Closes the input side of a strain wave gear in a robot's shoulder joint and carries the outer bearing of its input shaft. Heights are from the gear's mounting seat; mm.

- Gear flange: 107 across, top at 10, with a recess of 68 whose floor is at 8.2. An O-ring, 75 × 1.5, lies in its face.
- Ten M5 screws of class 12.9 on a 96 circle clamp cap and gear to the arm together, and carry the joint's torque.
- Bearing 12 × 24 × 6, its inner face at 8.5. A shim on its outer ring, nominally 0.5, leaves 0.1 end float.
- Lip seal 12 × 22 × 7 outside the bearing.
- A belt pulley, 50 across, starts at 23.
- Bearing load about 210 N at 4,800 rpm.
- Grease is filled and vented through M5 plugs.
- 1,000 needed yearly.

The ten screws that hold the joint also press on this cap. At about 10.9 kN each on 33 mm² under the head, that is 330 MPa. Aluminium 6061-T6 yields near 275 and the joint would lose its clamping, so the cap is turned from C45 and blackened.

A spigot 1.5 mm deep centres it in the gear's recess with 0.04 mm of play. Spigot and 24 mm bearing seat are turned in one chucking, so the shaft runs true to the gear.

The flange is 5 mm thick and covers the O-ring. The bearing seat ends at 15.1: 6 mm of bearing, 0.5 of shim and 0.1 of float above 8.5. Beyond it a 22 mm bore takes the seal in a boss 36 mm across, which ends at 22.5, just under the pulley. Two M5 grease ports lie opposite each other at radius 29, inside the O-ring and outside the pulley.

CAD program (CadQuery, mm):

```python
"""J2 cap."""

import cadquery as cq

CLEAR = 5.5  # M5, ISO 273, medium
PILOT_PLAY = 0.04
END_FLOAT = 0.1
SHIM_T = 0.5  # each input shaft's stack is measured, and a shim of 0.1 to 1.2 on its outer bearing is chosen to leave that end float
PLUG_M = 5
BEARING_OD, BEARING_B = 24, 6  # 6901
INPUT_SEAL_B = 7
OD, FLANGE, PCD, SCREWS = 107, 10, 96, 10
RECESS_D, RECESS_Z = 68, 8.5
CAP_T = 5  # flange of the input cap
EDGE = 0.3  # broken edges

INPUT_SEAL_Z = RECESS_Z + BEARING_B + 1
top = FLANGE + CAP_T

# Pilot, flange and seal collar
body = (
    cq.Workplane("XY", origin=(0, 0, RECESS_Z))
    .circle((RECESS_D - PILOT_PLAY) / 2)
    .extrude(FLANGE - RECESS_Z)
    .faces(">Z").workplane()
    .circle(OD / 2)
    .extrude(CAP_T)
    .faces(">Z").workplane()
    .circle((BEARING_OD + 12) / 2)
    .extrude(INPUT_SEAL_Z + INPUT_SEAL_B - top)
)

# Above its bearing and shim, the smaller bore takes a lip seal.
body = (
    body.faces("<Z").workplane()
    .cboreHole(BEARING_OD - 2, BEARING_OD, BEARING_B + SHIM_T + END_FLOAT)
)

# Broken edges: seal bore, flange rim, pilot and bearing mouth, collar
body = (
    body.edges(cq.selectors.RadiusNthSelector(0)).chamfer(EDGE)
    .edges(cq.selectors.RadiusNthSelector(-1)).chamfer(EDGE)
    .faces("<Z").edges().chamfer(EDGE)
    .faces(">Z").edges(cq.selectors.RadiusNthSelector(-1)).chamfer(EDGE)
)

# Flange screws
body = (
    body.faces(">Z").workplane(origin=(0, 0, 0))
    .polarArray(PCD / 2, 180 / SCREWS, 360, SCREWS)
    .hole(CLEAR)
)

# Grease inlet and vent, on each side of the belt
port_x = RECESS_D / 2 - PLUG_M
result = (
    body.faces(">Z").workplane(origin=(0, 0, 0))
    .pushPoints([(port_x, 0), (-port_x, 0)])
    .hole(PLUG_M)
)
```
